- Seals a bicycle pump on a Presta valve and holds it there while pumping.
- Valve stem: 6 mm, with a 5.2 mm thread at its tip. It is pushed in by hand from the foot end.
- Datum: the floor of the well in which the gasket stands. The well is 10.05 mm across at the floor and 10.25 mm at its top, 10 mm up.
- A flat ring-shaped ram, 9.7 mm outside and 5.8 mm inside, waits 8.8 mm above the floor. It should already touch lightly. Locking the pump drives it 2 mm down with about 110 N; the gasket must push it back afterwards.
- Air at 5.5 bar tries to blow the pump off with 16 N.
- Mud, sun and frost; the rider replaces it when worn.
- 100,000 a year, plus spares.

Rubber changes shape but hardly its volume, so a gasket that filled the well could not be squeezed by 2 mm. This one is 10 mm across for its first 2 mm and then cones to 7.5 mm at the top. The ram's travel swells the cone out to the wall, and after that the rubber can only press inwards on the stem. The top can't be much wider: the locked ram leaves only 371 mm³ round a stem whose 6 mm part ends 4.5 mm up, where the bore starts to narrow. The gasket has 356 mm³ of rubber, which fits. With a top 8.2 mm across it would have 389 mm³; the ram would stop about 0.3 mm short and the pump would not lock.

It is 9 mm long, so the waiting ram presses it by 0.2 mm and nothing is loose. The bore is 5.8 mm along the foot, a light hug on the 6 mm stem, with a 6.6 mm lead-in. Above 5 mm it narrows to 5.4 mm.

EPDM stands sun, ozone and frost, and springs back to return the ram. The gasket is compression moulded and parted at its end face, so no flash lies on the sealing bore.

The part in CadQuery (millimetres):

```python
"""Presta gasket, lying on its side: its foot, which stands on the well's floor, is at X = 0, and up is +X."""

import cadquery as cq

PRESTA = 6
PRESTA_D = 10
GASKET_L = 9
THROAT = 4.5

stem = PRESTA
throat = 5.4
d = PRESTA_D
top = 7.5  # a wider top would fill the well before the ram is fully down

gasket = (
    cq.Workplane("XY")
    .polyline([
        (0, (stem + 0.6) / 2),
        (0.6, (stem - 0.2) / 2),
        (THROAT, (stem - 0.2) / 2),
        (THROAT + 0.5, throat / 2),
        (GASKET_L, throat / 2),
        (GASKET_L, top / 2),
        (2, d / 2),
        (0, d / 2),
    ])
    .close()
    .revolve(360, (0, 0, 0), (1, 0, 0))
)

result = gasket
```
